- Pumps water up through a pool robot, both to suck dirt in and to drive the robot by its jet.
- Duty: about 80 L/min against some 0.2 m of head, at 2,650 rpm, clockwise seen from above.
- Motor: 45 mN m, of which the shaft seals take about 6.
- Datum: the upper end of the upright shaft, z = 0.
- Shaft: 4 mm, with a flat 1.6 mm from its axis over the top 8.5 mm, and an M2 left-hand thread in its end.
- It runs in a round throat from z = -9.7 to z = 1, 43.6 mm across at the bottom and 0.2 mm wider at the top. Water comes from below.
- Filtered, chlorinated water with fine silt.
- 600,000 a year; it has to be cheap.

So much flow at so little head suits a screw, not a radial wheel. The throat passes about 0.94 m/s round the hub. The blades' pitch starts at 30 mm a turn, which at 44 turns a second is 1.3 m/s, and grows to 48 mm to add pressure gradually.

The diameter is 42 mm, which leaves a 0.8 to 0.9 mm tip gap: small for a pump, wide enough for a moulded part. Four blades each wrap 75°, or 300° in all. They don't overlap seen from above, so a mould that opens straight can form them. Measured along the shaft, blades are 2.2 mm thick at the root and 1.4 mm at the tip, thinner toward both edges. Square to their faces, which stand at about 48° by the hub, that is only some 1.5 mm at the root, and still 1.4 mm at the tip.

Glass-filled polypropylene is cheap, stiff and takes up hardly any water. The 10 mm hub has a D-shaped bore, 8 mm deep. The motor's 45 N mm on half the flat, at a 0.8 mm arm, is 56 N, or about 6 MPa on average. A 2.6 mm cap rests on the shaft's end and takes the screw.

The part in build123d (millimetres):

```python
"""Impeller. Screw blades that lift the water through the pump floor's throat, and clear each other from above; it turns clockwise from above. z = 0 bears on the shaft's end."""

import math
from build123d import *

DRAFT, LEAST_DRAFT, DEEP_DRAFT = 0.7, 0.55, 1.05
SHAFT_D = 4
SHAFT_FLAT = 1.6
IMPELLER_D = 42
HUB_D = 10
HUB_L = 8
HUB_CAP = 2.6
HUB_NOSE = 1
BLADES, BLADE_WRAP, BLADE_PITCH, BLADE_LEAN = 4, 75, (30, 48), 4  # the pitch, in mm a turn, grows from the leading to the trailing edge
BLADE_ROOT_T, BLADE_TIP_T, BLADE_EDGE = 2.2, 1.4, 0.6  # at its two edges a blade keeps this share of its thickness


def slope(degrees):
    return math.tan(math.radians(degrees))


def outline(corners, grow=0.0):
    """A face from corners (u, v, radius), anticlockwise, grown all round by so much."""
    marks = []
    for before, (u, v, radius), after in zip([corners[-1], *corners], corners, [*corners[1:], corners[0]]):
        a, b = Vector(u - before[0], v - before[1]).normalized(), Vector(after[0] - u, after[1] - v).normalized()
        turn = math.atan2(a.cross(b).Z, a.dot(b))
        out, side = Vector(a.Y + b.Y, -a.X - b.X).normalized(), math.copysign(1, turn)
        tip = Vector(u, v) + out * (grow / math.cos(turn / 2))
        radius = radius and max(radius + side * grow, 0.3)
        lead = radius * abs(math.tan(turn / 2))
        marks.append((tip - a * lead, tip - out * (side * radius * (1 / math.cos(turn / 2) - 1)), tip + b * lead, radius))
    edges = []
    for (start, middle, end, radius), following in zip(marks, [*marks[1:], marks[0]]):
        edges += [Edge.make_three_point_arc(start, middle, end)] if radius else []
        edges.append(Edge.make_line(end, following[0]))
    return Face(Wire(edges))


def oblong(width, length, radius=0, u=0, v=0):
    return [(u + a * width / 2, v + b * length / 2, radius) for a, b in ((-1, -1), (1, -1), (1, 1), (-1, 1))]


def lofted(*sections, plane=Plane.XY):
    """A solid ruled through sections (corners, height over the plane, growth)."""
    return Solid.make_loft([(plane.offset(z) * outline(corners, grow)).outer_wire() for corners, z, grow in sections], ruled=True)


def drafted(corners, root, tip, grow=0.0, draft=DRAFT, plane=Plane.XY):
    """A prism with this outline at its tip, which widens by its draft toward its root."""
    return lofted((corners, root, grow + abs(tip - root) * slope(draft)), (corners, tip, grow), plane=plane)


def post(d, root, tip, draft=DRAFT):
    """A round boss or core pin, d across at its tip."""
    return Solid.make_cone(d / 2 + abs(tip - root) * slope(draft), d / 2, abs(tip - root), Plane((0, 0, root), x_dir=(1, 0, 0), z_dir=(0, 0, tip - root)))


def rod(d, low, high, plane=Plane.XY):
    return Solid.make_cylinder(d / 2, high - low, plane.offset(low))


def blade_loft(section):
    """A solid through radial sections along a blade, from its leading edge; section(share, rise) gives (r, z) about the blade's middle, which has risen so far over the hub's end."""
    (first, last), wires = BLADE_PITCH, []
    for k in range(7):
        share = k / 6
        rise = HUB_NOSE + (first + (last - first) * share / 2) * share * BLADE_WRAP / 360
        place = Rot(0, 0, share * BLADE_WRAP) * Pos(0, 0, rise - HUB_L) * Rot(BLADE_LEAN, 0, 0)
        wires.append(place * Wire.make_polygon([(r, 0, z) for r, z in section(share, rise)]))
    return Solid.make_loft(wires)


def blade_section(share, rise):
    """A tapered blade on a low foot, which gives the hub its draft under the blade."""
    full = BLADE_EDGE + (1 - BLADE_EDGE) * 4 * share * (1 - share)
    root, tip, foot, reach = full * BLADE_ROOT_T / 2, full * BLADE_TIP_T / 2, HUB_D / 2 + 0.4, IMPELLER_D / 2 + 0.5
    return [(foot - 1.5, -rise - 1), (foot, -rise - 1), (foot + (rise + 1) * slope(DEEP_DRAFT), -root), (reach, -tip), (reach, tip), (foot - 1.5, root)]


with BuildPart() as impeller:
    with PolarLocations(0, BLADES):
        add(blade_loft(blade_section))
    add(post(HUB_D, -HUB_L, HUB_CAP))
    add(rod(IMPELLER_D, -HUB_L, HUB_CAP), mode=Mode.INTERSECT)
    bore = post(SHAFT_D + 0.08, -HUB_L, 0, LEAST_DRAFT) & drafted(oblong(6, 6, 0, SHAFT_FLAT - 3, 0), -HUB_L, 0, 0.04, LEAST_DRAFT)
    add([bore, post(SHAFT_D - 0.2, -HUB_L - 0.2, 0.8 - HUB_L, 30), rod(2.3, 0, HUB_CAP)], mode=Mode.SUBTRACT)

result = impeller.part
```
